- Covers the outer half of the right hip's motor on a walking exoskeleton. A matching inner half meets it on the drive's middle plane.
- Datum: the motor's axis and the top face of the drive's housing. The housing is 74 mm long, front to back, and 44 mm thick.
- Motor: 56 mm across up to 80.5 mm height. An encoder on it ends at 89 mm.
- Encoder leads run down ahead of the motor, up to 32 mm from the axis.
- Screw holes for M3 in the housing's outer face, 34 mm behind the axis, 12 and 32 mm below the top face.
- A side cover on the housing begins 47.3 mm below the top face.
- Arms and crutches swing past: keep within 50 mm of the axis.
- The motor works for an hour on end and needs air. Indoors.
- 100 a year.

The motor must lose its heat, and an arm must slide past. I make a smooth half hood, 70 mm across, which leaves 5 mm of air round the motor. Two columns of seven slots, 3 mm high, and a 2 mm slit above them let the air through. The top's edge is rounded by 10 mm, and its inside clears the encoder by 1.2 mm.

Below, the hood runs out in a point over a rectangular skirt that wraps the housing down to 47 mm, just short of the side cover. Two M3 screws hold the skirt. Behind the motor a raised block gives a third screw the depth to tie the two halves together at the seam. Shallow grooves carry the line of the vents into the point.

A hood with vents, hollows and a point would need a mould with slides. For 100 a year I have it laser-sintered in PA12, with walls of about 1.8 mm, which give under a knock and don't crack.

The part in CadQuery (millimetres):

```python
"""Outer hip cap R."""

import math
import cadquery as cq

CLEARANCE = {3: 3.4, 4: 4.5, 5: 5.5, 6: 6.6}
HALF = 22
DRIVE_HALF = 37
CAP_D = 70
CAP_WALL, CAP_TAPER = 1.8, 0.1
SKIRT = (39, 24)
VENT_PITCH, VENT_WIDTH = 10, 3
CAP_SCREW_X, CAP_TIE = -34, (-38.5, 4)
HIP_SKIRT = 47
HIP_CAP_SCREWS = [-12, -32]
HIP_CAP_GROOVES = [(12, 30, 22), (2, 33.5, 20), (-8, 32.5, 17), (-18, 30, 13)]  # height, floor radius and reach of the grooves that run on from the vents into the point; the highest cuts through the wall


def outline(corners):
    """A closed XZ profile through corners (a, b) or (a, b, radius)."""
    points = [cq.Vector(c[0], c[1], 0) for c in corners]
    profile = cq.Workplane("XZ")
    for k, corner in enumerate(corners):
        here = start = points[k]
        if len(corner) == 3:
            back = (points[k - 1] - here).normalized()
            ahead = (points[(k + 1) % len(points)] - here).normalized()
            half = math.acos(back.dot(ahead)) / 2
            reach, rise = corner[2] / math.tan(half), corner[2] / math.sin(half) - corner[2]
            start = here + back * reach
        profile = profile.lineTo(start.x, start.y) if k else profile.moveTo(start.x, start.y)
        if len(corner) == 3:
            middle, end = here + (back + ahead).normalized() * rise, here + ahead * reach
            profile = profile.threePointArc((middle.x, middle.y), (end.x, end.y))
    return profile.close()


def turned(profile):
    """Revolves corners (radius, z) about Z."""
    return outline(profile).revolve(360, (0, 0, 0), (0, 1, 0))


def motor_cap(top, dome, skirt, first_vent):
    """A vented, domed hood that runs out in a point on each side of a rectangular skirt, with a raised block at one end."""
    r, (half_x, half_y) = CAP_D / 2, SKIRT
    hood = turned([(0, 2 - skirt), (half_y + 1, 2 - skirt), (r, -6, 70), (r - CAP_TAPER, top, dome), (0, top)])
    hood = hood.intersect(
        outline([(0, 1 - skirt, 5), (36, 0, 60), (40, 30), (40, top + 1), (-40, top + 1), (-40, 30), (-36, 0, 60)])
        .extrude(40, both=True)
    )
    hood = hood.union(
        cq.Workplane("XY", origin=(0, 0, -skirt))
        .box(2 * half_x, 2 * half_y, skirt + 2, centered=(True, True, False))
        .edges("|Z").fillet(2)
    )
    hood = hood.union(
        cq.Workplane("XY", origin=(0, 0, 2))
        .placeSketch(
            cq.Sketch().rect(2 * half_x, 2 * half_y).vertices().fillet(2),
            cq.Sketch().rect(52, 42).vertices().fillet(2).moved(cq.Location((0, 0, 18))),
        )
        .loft(ruled=True)
    )
    hood = hood.union(
        outline([(-30, 8 - skirt), (-43, 8 - skirt, 2), (-43, 9, 5), (-30, 19)]).extrude(15, both=True)
    )
    hood = hood.cut(
        turned([(0, 0), (30.5, 0), (r - CAP_WALL, 12), (r - CAP_WALL - CAP_TAPER, top - CAP_WALL, dome - CAP_WALL), (0, top - CAP_WALL)])
    )
    hood = hood.cut(
        cq.Workplane("XY", origin=(0, 0, -skirt))
        .box(2 * (DRIVE_HALF + 0.3), 2 * HALF, skirt + 0.3, centered=(True, True, False))
    )
    # way for the encoder leads
    hood = hood.cut(
        cq.Workplane("XY", origin=(20, 0, 0))
        .box(r - CAP_WALL - 0.3 - 20, 8, 14, centered=(False, True, False))
    )
    vent = cq.Workplane("XY").box(10, 32, VENT_WIDTH).edges("|X").fillet(1.4)
    for angle in (45, 135):
        for k in range(6):
            slot = vent.translate((32, 0, first_vent + VENT_PITCH * k))
            hood = hood.cut(slot.rotate((0, 0, 0), (0, 0, 1), angle))
    return hood


def cap_half(cap, heights):
    """Keeps the outer half of a cap, with its screw holes."""
    x, z = CAP_TIE
    return (
        cap.cut(cq.Workplane("XY").box(120, 50, 210).translate((0, -25, 45)))
        .cut(
            cq.Workplane("XZ", origin=(0, SKIRT[1], 0))
            .pushPoints([(CAP_SCREW_X, height) for height in heights])
            .circle(CLEARANCE[3] / 2)
            .extrude(3)
        )
        .cut(cq.Workplane("XZ", origin=(x, 0, z)).circle(3.2 / 2).extrude(-2.5))
        .cut(cq.Workplane("XZ", origin=(x, 2.5, z)).circle(6 / 2).extrude(-27.5))
    )


cap = cap_half(motor_cap(92, 10, HIP_SKIRT, 22), HIP_CAP_SCREWS)
cap = cap.cut(cq.Workplane("XY").box(18, 15, 2).edges("|Y").fillet(0.9).translate((0, 32.5, 81)))
for z, floor, reach in HIP_CAP_GROOVES:
    middle = (5 + reach) / 2
    groove = (
        cq.Workplane("XY", origin=(0, 20, z))
        .pushPoints([(-middle, 0), (middle, 0)])
        .box(reach - 5, 40, VENT_WIDTH)
        .cut(cq.Workplane("XY", origin=(0, 0, z)).cylinder(2 * VENT_WIDTH, floor))
    )
    cap = cap.cut(groove)

result = cap.mirror("YZ")
```
